At the tip of a quadcopter's arm a motor has to sit level and pull up with 25 N. The arm is a carbon tube, 16 mm outside to h9 and 14 mm inside; measured from the motor's axis, it ends at 32.6 mm and has an upright 3.05 mm cross hole at 48.1 mm. Motors of several makes must fit: M3 screws from below, with 5.7 mm heads, on any bolt circle from 16 to 25 mm, and a shaft end that needs an 8 mm hole. Their three leads go into the tube. Builders take the part off after a crash and use it again. It flies outdoors, every gram at the tip counts, and 8,000 are made a year.

One moulding in PA6-GF30 combines motor seat and tube clamp; the yearly number carries the mould, which parts on the tube's axis.

The head is a teardrop, 42 mm across and 8 mm thick, whose flanks run straight into the collar. Its motor deck is 3.2 mm. Four slots, 3.3 mm wide, cover all the bolt circles, round an 8.5 mm shaft hole. The pocket below has a radius of 15.7 mm, because a screw head on the 25 mm circle reaches 15.35 mm. Vents and further coring take out mass, leaving a rim about 2 mm thick.

The collar has a 16.1 mm bore and a slit on each side. One M3 screw through collar and tube closes it and keeps the seat level. The tube's end is pressed into a 3 mm long land of 15.9 mm, so it can't rock.

An 8 mm wide window at the neck takes the leads down a funnel into the tube.

CAD program (build123d, mm):

```python
"""Motor mount."""

from math import acos, atan2, cos, hypot, radians, sin, sqrt, tan
from build123d import *

MOTOR_SQUARE = 370
MOTOR_R = MOTOR_SQUARE / sqrt(2)
HEAD_H = 1.65
TUBE_D = 16
TUBE_WALL = 1
TUBE_L = 177
TUBE_FROM = 52  # where the tube begins, measured like MOTOR_R and MOUNT_SCREW_R from the frame's centre along the arm
TUBE_BORE = TUBE_D - 2 * TUBE_WALL
MOUNT_SCREW_R = 213.5
CROSS_HOLE_D = 3.05  # close on the collar screw, which clocks the motor face level
DRAFT = 1
COLLAR_D, MOUTH_CHAMFER = 20, 1
BORE_D, LEAD_IN = 16.1, 0.4  # a slip fit, drawn shut along the slit
LAND_D, LAND_L, LAND_RAMP = 15.9, 3, 0.4  # the tube's end is pressed into this land, up to the shoulder
SLIT_W, SLIT_L, SLIT_END_R, SLIT_FLARE = 1, 20, 0.45, 0.5
SLIT_BEVEL = 0.3  # keeps the slit's inner edges off the tube, and gives the core's fins a root
UPPER_BOSS_Z, UPPER_BOSS_D, UPPER_BOSS_CHAMFER = 11.3, 8.8, 0.8
SEAT_Z, COUNTERBORE_D = 10.2, 6.1  # the screw's head is sunk to its dome in the upper boss
LOWER_BOSS_Z, LOWER_BOSS_D, BOSS_EDGE_R = 10.8, 9.6, 0.7
BOSS_FOOT_Z, BOSS_DRAFT, BOSS_BLEND_R = 6, 8, 0.5
NUT_SEAT_Z, NUT_POCKET_AF, NUT_LEAD_IN = 9.1, 5.45, 0.3  # the nut is pressed between two flats in the lower boss
SCREW_FLOAT = 0.4  # holes and nut pocket are this much longer along the arm, so that the tube seats on its shoulder
CORE_CORNER_R = 0.6
MOUNT_R, MOUNT_T, MOUNT_EDGE_R, NECK_BLEND_R = 21, 8, 0.5, 1
MOUNT_MOUTH_X, DOME_X = -58.5, -29.5
NECK_X, NECK_RUN = -31, 4  # where the head's flanks meet the collar, and how far they run on into it
SHAFT_HOLE_D = 8.5
BOLT_CIRCLES = (16, 25)  # the slots take a motor's M3 screws on any bolt circle between these
BOLT_SLOT_W = 3.3
VENT_FROM, VENT_TO, VENT_W, VENT_CORNER_R = 6.5, 13.7, 5.3, 1
RIM_HOLE_D, RIM_HOLE_R, RIM_HOLES = 1.6, 17.7, 6
WINDOW_FROM, WINDOW_TO, WINDOW_W, WINDOW_CORNER_R = -31, -25, 8, 2.5
RECESS_TO, RECESS_FLOOR = -14.5, 1.5
MOUNT_DECK_T, MOUNT_POCKET_R = 3.2, 15.7
MOUNT_RIB, MOUNT_RIM, RIM_BOSS_W = 1.5, 2, 4.6
FUNNEL_D = (TUBE_BORE, 9.5)  # from the tube's bore to the window


def mirrored(half):
    """A closed outline from its right half."""
    return half + [(-x, y) for x, y in reversed(half) if x]


def turned_about_x(profile):
    with BuildPart(mode=Mode.PRIVATE) as solid:
        with BuildSketch():
            Polygon(*profile, align=None)
        revolve(axis=Axis.X)
    return solid.part


def drafted(sketch, z, height, angle=DRAFT):
    """A sketch raised to z and drawn up or down by height, narrowing as it goes."""
    way, prisms = (0, 0, 1 if height > 0 else -1), []
    for face in sketch.faces():
        with BuildPart(mode=Mode.PRIVATE) as prism:
            extrude(Pos(0, 0, z) * face, abs(height), dir=way)
            draft(prism.faces().filter_by(Plane.XY, reverse=True), Plane((0, 0, z), z_dir=way), angle)
        prisms.append(prism.part)
    return prisms


def with_bosses(collar, x):
    """A collar with its two screw bosses, blended in at their feet."""
    with BuildPart(mode=Mode.PRIVATE) as bosses:
        for way, z, d in ((1, UPPER_BOSS_Z, UPPER_BOSS_D), (-1, LOWER_BOSS_Z, LOWER_BOSS_D)):
            high = z - BOSS_FOOT_Z
            with Locations(Plane((x, 0, way * BOSS_FOOT_Z), x_dir=(1, 0, 0), z_dir=(0, 0, way))):
                Cone(d / 2 + high * tan(radians(BOSS_DRAFT)), d / 2, high, align=(Align.CENTER, Align.CENTER, Align.MIN))
        fillet(bosses.edges().sort_by(Axis.Z)[0], BOSS_EDGE_R)
        chamfer(bosses.edges().sort_by(Axis.Z)[-1], UPPER_BOSS_CHAMFER)
        add(collar)
        fillet(bosses.edges().filter_by(GeomType.BSPLINE), BOSS_BLEND_R)
    return bosses.part


def collar_screw_way(x):
    """The screw's hole, with the head's counterbore above and the nut's hexagon below."""
    with BuildPart(mode=Mode.PRIVATE) as way:
        with BuildSketch():
            with Locations((x, 0)):
                SlotCenterToCenter(SCREW_FLOAT, CROSS_HOLE_D)
        extrude(amount=UPPER_BOSS_Z, both=True)
        with Locations((x, 0, SEAT_Z)):
            Cylinder(COUNTERBORE_D / 2, HEAD_H, align=(Align.CENTER, Align.CENTER, Align.MIN))
        for z, grow in ((NUT_SEAT_Z, 0), (LOWER_BOSS_Z - NUT_LEAD_IN, 0), (LOWER_BOSS_Z, NUT_LEAD_IN)):
            flat = NUT_POCKET_AF / 2 + grow
            half_side, run = flat * tan(radians(30)), SCREW_FLOAT / 2
            with BuildSketch(Plane.XY.offset(-z)):
                with Locations((x, 0)):
                    Polygon(*mirrored([(run + half_side, -flat), (run + 2 * half_side, 0), (run + half_side, flat)]), align=None)
        loft(ruled=True)
    return way.part


def socket_room(mouth, shoulder):
    """Tube bore with its lead-in, land and stop shoulder, and the round-ended slit, flared at the mouth."""
    way, r = (1 if shoulder > mouth else -1), BORE_D / 2
    land, end, w = shoulder - way * LAND_L, mouth + way * SLIT_L, SLIT_W / 2
    with BuildPart(mode=Mode.PRIVATE) as room:
        add(turned_about_x([(mouth, 0), (mouth, r + LEAD_IN), (mouth + way * LEAD_IN, r), (land - way * LAND_RAMP, r),
                            (land, LAND_D / 2), (shoulder, LAND_D / 2), (shoulder, 0)]))
        with BuildSketch(Plane.XZ) as slit:
            edge = [(mouth, w + SLIT_FLARE), (mouth + way * SLIT_FLARE, w), (end, w)]
            Polygon(*edge, *[(x, -z) for x, z in reversed(edge)], align=None)
            fillet(slit.vertices().group_by(Axis.X)[-1 if way > 0 else 0], SLIT_END_R)
        extrude(amount=COLLAR_D / 2 + 1, both=True)
        with BuildSketch(Plane.YZ.offset(mouth)):
            bevel = [(r - SLIT_BEVEL, w + 2 * SLIT_BEVEL), (r + SLIT_BEVEL, w)]
            Polygon(*mirrored([(y, -z) for y, z in bevel] + bevel[::-1]), align=None)
        extrude(amount=way * (SLIT_L - SLIT_W))
    return room.part


MOUNT_SCREW_X = MOUNT_SCREW_R - MOTOR_R
MOUNT_SHOULDER_X = TUBE_FROM + TUBE_L - MOTOR_R


def mount_room():
    funnel = [(MOUNT_SHOULDER_X, 0), (MOUNT_SHOULDER_X, FUNNEL_D[0] / 2), (WINDOW_TO, FUNNEL_D[1] / 2), (WINDOW_TO, 0)]
    return socket_room(MOUNT_MOUTH_X, MOUNT_SHOULDER_X) + turned_about_x(funnel)


def mount_plan():
    """The teardrop: a circle, and two tangents that run into the collar."""
    neck_w = COLLAR_D / 2
    a = atan2(neck_w, NECK_X) - acos(MOUNT_R / hypot(NECK_X, neck_w))
    touch = (MOUNT_R * cos(a), MOUNT_R * sin(a))
    buried = (NECK_X - NECK_RUN * sin(a), neck_w + NECK_RUN * cos(a))
    with BuildSketch(mode=Mode.PRIVATE) as plan:
        with BuildLine():
            Polyline(touch, buried, (buried[0], -buried[1]), (touch[0], -touch[1]))
            ThreePointArc((touch[0], -touch[1]), (MOUNT_R, 0), touch)
        make_face()
    return plan.sketch


def mount_hollows():
    # Coring up to the motor deck: a pocket for the motor's screws, and grooves in rim and neck
    spine = WINDOW_W / 2 + MOUNT_RIB
    neck = [(MOUNT_SHOULDER_X - 3, FUNNEL_D[0] / 2 + 2 * MOUNT_RIB), (WINDOW_TO + 2, spine), (-MOUNT_POCKET_R / 2, spine)]
    with BuildSketch(mode=Mode.PRIVATE) as cores:
        add(mount_plan())
        offset(amount=-MOUNT_RIM)
        Circle(MOUNT_POCKET_R + MOUNT_RIB, mode=Mode.SUBTRACT)
        with PolarLocations(RIM_HOLE_R, RIM_HOLES, start_angle=180 / RIM_HOLES):
            Circle(RIM_BOSS_W / 2, mode=Mode.SUBTRACT)
        Polygon(*[(x, -w) for x, w in neck], *reversed(neck), align=None, mode=Mode.SUBTRACT)
        fillet(cores.vertices(), CORE_CORNER_R)
        Circle(MOUNT_POCKET_R)
    deck = MOUNT_T / 2 - MOUNT_DECK_T
    return drafted(cores.sketch, deck, -deck - COLLAR_D / 2, -DRAFT)


r, face = COLLAR_D / 2, MOUNT_T / 2
with BuildPart() as mount:
    for way in (1, -1):
        add(drafted(mount_plan(), 0, way * face))
    levels = mount.faces().sort_by(Axis.Z)
    fillet(levels[0].edges() + levels[-1].edges(), MOUNT_EDGE_R)
    # collar with its domed nose
    with BuildSketch(mode=Mode.PRIVATE) as profile:
        with BuildLine():
            Polyline((DOME_X + r, 0), (MOUNT_MOUTH_X, 0), (MOUNT_MOUTH_X, r - MOUTH_CHAMFER), (MOUNT_MOUTH_X + MOUTH_CHAMFER, r), (DOME_X, r))
            RadiusArc((DOME_X, r), (DOME_X + r, 0), r)
        make_face()
    add(with_bosses(revolve(profile.sketch, Axis.X, mode=Mode.PRIVATE), MOUNT_SCREW_X))
    fillet(mount.edges(Select.NEW), NECK_BLEND_R)
    add(mount_room(), mode=Mode.SUBTRACT)
    add(collar_screw_way(MOUNT_SCREW_X), mode=Mode.SUBTRACT)
    # window and recesses that lead the motor's wires into the tube
    with BuildSketch(mode=Mode.PRIVATE) as recess:
        with Locations(((WINDOW_FROM + RECESS_TO - WINDOW_W / 2) / 2, 0)):
            Rectangle(RECESS_TO - WINDOW_W / 2 - WINDOW_FROM, WINDOW_W)
        fillet(recess.vertices().group_by(Axis.X)[0], WINDOW_CORNER_R)
        with Locations((RECESS_TO - WINDOW_W / 2, 0)):
            Circle(WINDOW_W / 2)
    add(drafted(recess.sketch, r, RECESS_FLOOR - r), mode=Mode.SUBTRACT)
    add(drafted(recess.sketch, -r, r - RECESS_FLOOR), mode=Mode.SUBTRACT)
    add(mount_hollows(), mode=Mode.SUBTRACT)
    # motor face
    with BuildSketch(mode=Mode.PRIVATE) as vent:
        with Locations(((VENT_FROM + VENT_TO - VENT_W / 2) / 2, 0)):
            Rectangle(VENT_TO - VENT_W / 2 - VENT_FROM, VENT_W)
        fillet(vent.vertices().group_by(Axis.X)[0], VENT_CORNER_R)
        with Locations((VENT_TO - VENT_W / 2, 0)):
            Circle(VENT_W / 2)
    with BuildSketch(mode=Mode.PRIVATE) as openings:
        Circle(SHAFT_HOLE_D / 2)
        with PolarLocations(0, 4):
            add(vent.sketch)
        with PolarLocations(sum(BOLT_CIRCLES) / 4, 4, start_angle=45):
            SlotCenterToCenter((BOLT_CIRCLES[1] - BOLT_CIRCLES[0]) / 2, BOLT_SLOT_W)
    add(drafted(openings.sketch, face, -MOUNT_DECK_T, DRAFT / 2), mode=Mode.SUBTRACT)
    with PolarLocations(RIM_HOLE_R, RIM_HOLES, start_angle=180 / RIM_HOLES):
        Hole(RIM_HOLE_D / 2)

result = mount.part
```
